Three small servo motors in a robot arm each drive a toothed belt, and each needs a mount that lets the belt be tightened by moving the motor at least 2 mm either way along the belt. The motor is 40 mm square, with a 30 mm pilot standing 2.5 mm proud and four M3 threads, 7 mm deep, on a 46 mm circle at 45° to its sides. The arm offers a flat seat with two M4 threads, 27 mm to either side of the motor's axis, square to the belt. Room on the seat is 52 mm along the belt and 69 mm across it. At peak torque the strongest motor pulls its belt with 84 N. That makes 4,500 mounts a year.

A flat plate with two slots does both jobs, mounting and tensioning. I cut it by laser from 3 mm S235, tumble it and zinc-plate it.

The motor's 2.5 mm pilot sits wholly within the 3 mm thickness. An M3 × 8 screw enters the motor by 5 mm of its 7. The centre hole is 30.6 mm and the four motor holes are 3.4 mm.

The slots are 9 × 4.5 mm, which gives an M4 screw 2.5 mm of travel either way. Even on the motor's side of the plate, their 7 mm screw heads clear its case by 3.5 mm. Tightened to 2 kN each, two screws hold 2 × 2,000 × 0.15 = 600 N by friction, well above the belt's 84 N.

At 44 × 66 mm the plate can move its full travel within the room.

The model, in OpenSCAD:

```openscad
// Motor plate.

$fn = 96;

CLEAR_3 = 3.4;
SMALL_PILOT_D = 30;
SMALL_PITCH_D = 46;
MOTOR_PLATE = [44, 66, 3];
PLATE_CORNER = 5;
PLATE_SLOT = [9, 4.5];
PLATE_SCREW = 27;

module rounded_rectangle(size, r) {
    offset(r = r)
        square([size[0] - 2 * r, size[1] - 2 * r], center = true);
}

module slot(size) {
    hull()
        for (side = [1, -1])
            translate([side * (size[0] - size[1]) / 2, 0])
                circle(d = size[1]);
}

linear_extrude(height = MOTOR_PLATE[2])
    difference() {
        rounded_rectangle(MOTOR_PLATE, PLATE_CORNER);

        circle(d = SMALL_PILOT_D + 0.6);

        for (k = [0 : 3])
            rotate(45 + 90 * k)
                translate([SMALL_PITCH_D / 2, 0])
                    circle(d = CLEAR_3);

        for (side = [1, -1])
            translate([0, side * PLATE_SCREW])
                slot(PLATE_SLOT);
    }
```
